Each of our wooden toy cars runs on four equal wheels, 80,000 a year in all. Use the end of the axle as datum, and measure inward toward the car.

The axle is 2 mm hard wire, 18.5 mm above the floor. A loose spacer, 4 mm across, ends at 8.4 mm and must meet the wheel there; it runs on inward to 24.4 mm. The deck's edge is at 21.5 mm. Parts of the deck in front of and behind the wheel begin 20 mm from the axle line. Outward there are 7 mm of room.

A leaning child puts 40 N on one wheel, or 63 N when off centre. Keep the floor contact at least 6 mm inward of the datum, to spare the axle. Drive torque peaks at 6.3 mN m.

The child pushes the wheel on by hand with at most 80 N, and must not be able to touch the wire's end. The car runs on hard indoor floors, and price matters.

Axle height sets the diameter at 37 mm. At 80,000 a year I mould the wheel in polypropylene, tread and all, with no separate tyre. It grips less than rubber, which a light toy can accept.

The wheel is 17 mm wide and hollow on the inside, so the spacer reaches into it. A central boss meets the spacer and holds the wire for 8.4 mm. The bore is blind, with 1.2 mm of plastic over the wire's end. Three ribs in the 2.1 mm bore stand in to 1.92 mm and crush, for a push of about 65 N.

A ribbed band 3.4 mm wide stands highest and touches the floor. Its outer edge is 7.2 mm inward of the axle's end, which keeps the lever on the wire short. The mould parts in this band, and the tread grooves widen away from it, so both halves draw without slides.

The middle of the contact lies just inward of the boss, so the load tries to tilt it. Five gusseted ribs, one behind each spoke, brace it.

The model, in CadQuery:

```python
"""Wheel. Heights (z) run outward from its open inner rim; the axle's end, the brief's datum, is at z = 15.8."""

import math
import cadquery as cq

PLY = 2.5
WHEEL_D = 37
FRAME_Y = 24  # middle of each side frame
AXLE_L = 100
SPACER_L = 16
END_FLOAT = 0.7  # with both wheels pressed home
SPACER_Y = FRAME_Y + PLY / 2 + END_FLOAT / 2
BORE_D, BORE_LEAD = 2.1, 0.3
CRUSH_RIBS, CRUSH_RIB_W, CRUSH_D = 3, 0.3, 1.92  # count, width, and the bore between their crests
WHEEL_W = 17
BAND_FROM, BAND_TO = 5.2, 8.6  # the ribbed centre band stands highest and carries the parting line
BAND_RIBS, BAND_GROOVE_W, BAND_GROOVE_R = 60, 0.9, 18.25
RIM_R, TREAD_R = 17.8, 18.2
SHOULDER = [(18, 14.7), (17.7, 15.4), (17, 15.8)]
LUGS = 15
INNER_GROOVE = [(0, 17.5, 3.6), (BAND_FROM, 17.8, 3.3)]  # height, floor radius, width
OUTER_GROOVE = [(BAND_TO, 17.8, 2.3), (11.5, 17.6, 2.5), (13, 16.4, 2.6), (16.5, 15.4, 2.9)]
GROOVE_BACK = [(10.5, 16.6, 4.2), (12.5, 15.3, 4.4), (15.3, 14.5, 4.7)]  # the wall follows each deep groove
BLOCK_NOTCH = [(12.2, 17.7, 2), (16.5, 17.2, 2.3)]  # in the shoulder of each outer block
FACE_FLOOR = 16.2
SIDEWALL = [(15.9, 15.95), (15.1, 16.45)]  # foot and crown of the bead round the rim ring
RING_R = (13.1, 14.3)
STAR_R = (5.3, 10.2)
HUB_CAP_R = 2.9
STUDS, STUD_R, STUD_D, STUD_H = 25, 11.6, 0.9, 0.6
SPOKES = 5
WHEEL_WINDOW_R, WHEEL_WINDOW_ANGLE = (6, 9.6), 19
FACE_UNDER = 15
HOLLOW = [(14.3, FACE_UNDER), (15.8, 14.6), (16.4, 13), (16.6, 0)]
BOSS_R = (2.3, 2.45)  # tip and root
BORE_FLOOR = 1.2
BORE_DEPTH = AXLE_L / 2 - SPACER_Y - SPACER_L  # the boss reaches to the spacer
RIB_W, RIB_H = 0.9, 2
GUSSET = [(RIB_H, 12, RIB_W), (5, 3.5, 0.8)]  # depth, outer radius, width; carries the boss under a leaning hand
RIB_FROM = BOSS_R[0] - RIB_W / 2
BOSS_FROM = WHEEL_W - BORE_FLOOR - BORE_DEPTH


def polar(radius, degrees):
    return radius * math.cos(math.radians(degrees)), radius * math.sin(math.radians(degrees))


def around(shape, count, start=0):
    """Copies of a solid, evenly spaced about the axle."""
    return cq.Workplane("XY").polarArray(0, start, 360, count).eachpoint(lambda loc: shape.moved(loc))


def tread_groove(rows, reach):
    """A groove, or the wall behind one, that widens and deepens away from the parting line, so that it draws."""
    sections = [
        cq.Workplane("XY", origin=((floor + reach) / 2, 0, height)).rect(reach - floor, width).val()
        for height, floor, width in rows
    ]
    return cq.Solid.makeLoft(sections, True)


def boss_gusset():
    sections = [
        cq.Workplane("XY", origin=((RIB_FROM + reach) / 2, 0, FACE_UNDER - depth)).rect(reach - RIB_FROM, width).val()
        for depth, reach, width in GUSSET
    ]
    return cq.Solid.makeLoft(sections, True)


def ribbed_bore(start, depth):
    """A bore for a 2 mm shaft, with its crush ribs."""
    plane = cq.Workplane("XY", origin=(0, 0, start))
    ribs = plane.polarArray(BORE_D / 2, 0, 360, CRUSH_RIBS).rect(BORE_D / 2, CRUSH_RIB_W).extrude(depth)
    crests = plane.circle(CRUSH_D / 2).extrude(depth)
    return plane.circle(BORE_D / 2).extrude(depth).cut(ribs).union(crests)


def lead_in(end):
    """The chamfer at a bore's lower mouth, which runs on through the ribs."""
    mouth = BORE_D / 2 + BORE_LEAD
    return (
        cq.Workplane("XZ")
        .polyline([(0, end), (mouth, end), (0, end + mouth)])
        .close()
        .revolve(360, (0, 0, 0), (0, 1, 0))
    )


radius = WHEEL_D / 2
grooves = [tread_groove(rows, radius + 1) for rows in (INNER_GROOVE, OUTER_GROOVE, BLOCK_NOTCH)]
groove_back, gusset = tread_groove(GROOVE_BACK, SHOULDER[-1][0]), boss_gusset()

profile = [
    (0, BOSS_FROM), (BOSS_R[0], BOSS_FROM), (BOSS_R[1], FACE_UNDER), *HOLLOW,
    (RIM_R, 0), (TREAD_R, BAND_FROM), (radius, BAND_FROM), (radius, BAND_TO), (TREAD_R, BAND_TO), SHOULDER[0],
]
wheel = (
    cq.Workplane("XZ")
    .polyline(profile)
    .threePointArc(*SHOULDER[1:])
    .lineTo(*SIDEWALL[0])
    .threePointArc(SIDEWALL[1], (RING_R[1], FACE_FLOOR))
    .lineTo(0, FACE_FLOOR)
    .close()
    .revolve(360, (0, 0, 0), (0, 1, 0))
)

# the blind bore for the axle
wheel = wheel.cut(ribbed_bore(BOSS_FROM, BORE_DEPTH)).cut(lead_in(BOSS_FROM))

# raised rim ring, spoke star and hub cap
face = cq.Workplane("XY", origin=(0, 0, FACE_FLOOR))
for inner, outer in (RING_R, STAR_R):
    wheel = wheel.union(face.circle(outer).circle(inner).extrude(WHEEL_W - FACE_FLOOR))
wheel = wheel.union(face.circle(HUB_CAP_R).extrude(WHEEL_W - FACE_FLOOR))
wheel = wheel.union(face.polarArray(STUD_R, 0, 360, STUDS).circle(STUD_D / 2).extrude(STUD_H))

# a rib behind each spoke
under = cq.Workplane("XY", origin=(0, 0, FACE_UNDER))
rib_l = SHOULDER[-1][0] - RIB_FROM
wheel = wheel.union(
    under.polarArray(RIB_FROM + rib_l / 2, 0, 360, SPOKES).rect(rib_l, RIB_W).extrude(-RIB_H)
)
wheel = wheel.union(around(gusset, SPOKES))

# windows between the spokes
for k in range(SPOKES):
    middle = (k + 0.5) * 360 / SPOKES
    corners = [polar(WHEEL_WINDOW_R[1], middle + way * WHEEL_WINDOW_ANGLE) for way in (-1, 0, 1)]
    wheel = wheel.cut(
        under.moveTo(*corners[2])
        .lineTo(*polar(WHEEL_WINDOW_R[0], middle))
        .lineTo(*corners[0])
        .threePointArc(corners[1], corners[2])
        .close()
        .extrude(WHEEL_W)
    )

wheel = wheel.union(around(groove_back, LUGS, 180 / LUGS))
for groove, start in zip(grooves, (0, 180 / LUGS, 0)):  # the two rows of blocks are staggered
    wheel = wheel.cut(around(groove, LUGS, start))

wheel = wheel.cut(
    cq.Workplane("XY", origin=(0, 0, BAND_FROM))
    .polarArray(BAND_GROOVE_R + 0.5, 180 / BAND_RIBS, 360, BAND_RIBS)
    .rect(1, BAND_GROOVE_W)
    .extrude(BAND_TO - BAND_FROM)
)

result = wheel
```
